Each track of a robot car is driven by a sprocket made of two toothed discs. This part joins them to the gearmotor. Distances run outward from the hull wall's outer face, in mm.

- Motor shaft: 6 in diameter, 5.4 over its flat, ending at 12.5. The flat starts at 0.5.
- Inner disc: from 16.5 to 18.5, with a hexagon hole 13.4 across the flats.
- Outer disc: inner face at 35.5, with a 3.4 hole on the axis for an M3 x 8 screw. The disc is 2 thick. Three pillars, screwed to both discs, tie it to the inner one and turn it.
- Must not rub on the wall, nor in the 18 hole of a side plate that stands from 8 to 10.
- Torque 0.147 N m lasting, 0.59 at peak; track pull 23 N, midway between the discs.
- Must come off the shaft with a hand tool.
- Yearly number: 4,000.

The inner disc's hole suggests the stock: hexagon bar, 13 across the flats, gives the driving shape with no milling. It is 6061-T6, sawn, turned from both ends, cross-drilled and anodised. The 0.4 play lets a laser-cut hole pass over drawn bar.

The hub is 34.5 long. It starts 1 mm off the wall and ends at the outer disc's seat. Each corner presses square on a flat of the hole, and with the play that force passes 3.4 mm from the axis. At peak, 0.59 N m at 3.4 mm is 174 N in all, shared by six corners.

The 6 mm bore is 14 deep, so the shaft goes 11.5 in and never bottoms. An M3 set screw, 3.5 from the inner end, bears on the shaft's flat. There is 3.5 mm of metal for its thread, and an M3 x 4 screw ends just below the surface. The outer end has an M3 thread 8 deep for the centre screw. The corners are turned off at both ends so that the disc slides on.

The model, in CadQuery:

```python
"""Drive hub. Its inner end, 1 mm off the wall, is z = 0, and z runs outward.
TRACK_X, the discs' places and HUB_START count from the car's middle, with the wall's outer face at 50.5."""

import math

import cadquery as cq

PLATE = 2
SHAFT_D = 6
TRACK_X = 77.5
DISC_OFFSET = 9.5
OUTER_DISC_X = TRACK_X + DISC_OFFSET - PLATE / 2
HUB_HEX, HUB_START, HUB_BORE_DEEP, HUB_THREAD_DEEP, SET_SCREW_AT, HUB_CHAMFER = 13, 51.5, 14, 8, 3.5, 0.5
HUB_LENGTH, HUB_CORNER = OUTER_DISC_X - HUB_START, (2, 1.2)

bore, flat, corner, taper = SHAFT_D / 2, HUB_HEX / 2, HUB_HEX / 2 + HUB_CORNER[0], HUB_CORNER[1]
turned = (
    cq.Workplane("XZ")
    .polyline([
        (0, HUB_BORE_DEEP), (bore, HUB_BORE_DEEP), (bore, HUB_CHAMFER), (bore + HUB_CHAMFER, 0), (flat, 0),
        (corner, taper), (corner, HUB_LENGTH - taper), (flat, HUB_LENGTH), (0, HUB_LENGTH),
    ])
    .close()
    .revolve(360, (0, 0), (0, 1))
)
set_screw = cq.Workplane("YZ", origin=(-HUB_HEX / 2, 0, SET_SCREW_AT)).circle(1.5).extrude(HUB_HEX / 2)

hub = (
    cq.Workplane(cq.Plane(origin=(0, 0, 0), xDir=(0, 1, 0), normal=(0, 0, 1)))
    .polygon(6, HUB_HEX / math.cos(math.radians(30)))
    .extrude(HUB_LENGTH)
    .intersect(turned)
    .faces(">Z").workplane(origin=(0, 0, HUB_LENGTH))
    .hole(3, HUB_THREAD_DEEP)
    .cut(set_screw)
)

result = hub
```
